- Carries an imaging sonar on the side of an underwater machine, looking outward and 30° down.
- Datum: the machine's side face, at half the height of an 80 mm high steel tube with a 6 mm wall and corners rounded to 8 mm.
- In that face: two M6 threads, 110 mm apart, level with datum.
- Sonar: a block 150 mm long, 200 mm wide and 110 mm high, 4.8 kg. Its centre is 112 mm out and 12 mm below datum.
- On each of its sides: two M8 threads on the lengthwise centre line, 22 mm before and behind the centre.
- The front of the block must stay clear.
- Six a year, in seawater.

The sonar's threads are in its two sides and the machine's are in one flat face, so a U joins them with nothing in front of the beam.

I cut it by laser from 4.8 mm mild steel and fold it twice, with a 6 mm inside radius. The cheeks stand 201 mm apart inside, 1 mm more than the block's width. Folding and paint can each take a few tenths of a millimetre, so at 200 mm the block might not go in. The M8 screws draw the cheeks onto the block. They reach 152 mm out, which leaves about 21 mm from the centre of the foremost hole to the edge. The bracket is 80 mm high, as tall as the tube it bears on.

The 30° dip is set by the holes: each cheek has one at 93 mm out and 1 mm below datum, the other at 131 mm out and 23 mm below. No angled fold is needed.

The weight of 47 N at 112 mm is 5.3 N m. The tube's flat face ends 32 mm down, where its corner begins. Prying about that line, the weight pulls the two M6 screws with 165 N in all.

The model, in FreeCAD:

```python
"""Sonar bracket. Its origin is the datum, on the tube's outer face at half its height; x points out and z up."""

import FreeCAD as App
import Part
from FreeCAD import Vector

T5 = 4.76
T8 = 7.94
BOTH = (-1, 1)
CLEAR = {4: 4.5, 5: 5.5, 6: 6.6, 8: 9, 10: 11, 12: 13.5, 16: 17.5}
HEAD_X = 700
DECK_Z = 1490
DECK_RING_H = 80
DECK_T = T8
UNDER_DECK = DECK_Z - DECK_T
DECK_RING_Z = UNDER_DECK - DECK_RING_H / 2
SONAR_AT, SONAR, SONAR_DIP, SONAR_SCREW, SONAR_BOLT_Y = (812, 1430), (150, 200, 110), 30, 22, 55
SONAR_PLAY = 1  # between the cheeks, for folding and paint; the sonar's screws take it up


def rounded_block(x, length, half_width, height, radius):
    """A block from x outwards, centred in y and z, with its two upright edges at x rounded."""
    block = Part.makeBox(length, 2 * half_width, height, Vector(x, -half_width, -height / 2))
    edges = [e for e in block.Edges if abs(e.CenterOfMass.x - x) < 0.01 and abs(e.CenterOfMass.z) < 0.01]
    return block.makeFillet(radius, edges)


SONAR_PLACE = App.Placement(Vector(SONAR_AT[0], 0, SONAR_AT[1]), App.Rotation(Vector(0, 1, 0), SONAR_DIP))

y, reach = (SONAR[1] + SONAR_PLAY) / 2, SONAR_AT[0] - HEAD_X + 40
outside = rounded_block(0, reach, y + T5, DECK_RING_H, 6 + T5)
inside = rounded_block(T5, reach, y, 2 * DECK_RING_H, 6)
bracket = outside.cut(inside)

holes = []
for s in BOTH:
    screw = SONAR_PLACE.multVec(Vector(s * SONAR_SCREW, 0, 0))
    start = Vector(screw.x - HEAD_X, -y - T5 - 1, screw.z - DECK_RING_Z)
    holes.append(Part.makeCylinder(CLEAR[8] / 2, 2 * (y + T5 + 1), start, Vector(0, 1, 0)))
for s in BOTH:
    holes.append(Part.makeCylinder(CLEAR[6] / 2, T5 + 2, Vector(-1, s * SONAR_BOLT_Y, 0), Vector(1, 0, 0)))
bracket = bracket.cut(holes)

result = bracket
Part.show(result)
```
